A steel rod, 7.96 mm thick, carries the thread guides of a winding machine to and fro, and this piece guides it where it passes through the left wall. The wall is cast iron, 8.6 mm thick here, with a 16 mm bore and an M4 set screw at mid-thickness. Measured from the wall's middle, moving parts on the rod come within 33 mm on the inside and 40 mm on the outside. The rod makes 110 double strokes of 90 mm a minute, all day, in lint, with oil by hand. Its drive pushes with 10 N, 39 mm off the rod's axis, and a second guide 175 mm away shares the tilt. We need 300 a year.

The tilt is small: 10 × 39 / 175 gives about 2 N on the bore. Rubbing matters more, at 0.33 m/s on average with only occasional oil. Cast iron suits that, as its graphite helps when the oil runs thin. It is turned from bar and reamed to 8 mm, which leaves the rod 0.04 of play.

The outside is 15.96, so the bush slides into the wall by hand and the set screw holds it; a worn one can be changed without touching the frame. The wall of 4 mm keeps the screw's tip well away from the bore. At 34 mm long it spreads the load to about 0.01 MPa and still fits between the moving parts. Chamfers of 1 mm at both ends help it into the wall.

The part in OpenSCAD (millimetres):

```openscad
// Traverse bush: z runs inward along the rod from the bush's outer end; the wall's middle is at z = 11.75.

$fn = 96;

PLAY = 0.04; // running fits; it comes off the shaft
EDGE = 0.5; // chamfer on turned edges
TRAVERSE_D = 8;
BUSH_D = 16; // the wall's bore
BUSH_X = [69, 103]; // the bush's two ends, from the machine's middle

module traverse_bush() {
    r = (BUSH_D - PLAY) / 2;
    length = BUSH_X[1] - BUSH_X[0];
    chamfer = 2 * EDGE;

    rotate_extrude()
        polygon([
            [TRAVERSE_D / 2, 0],
            [r - chamfer, 0],
            [r, chamfer],
            [r, length - chamfer],
            [r - chamfer, length],
            [TRAVERSE_D / 2, length]
        ]);
}

traverse_bush();
```
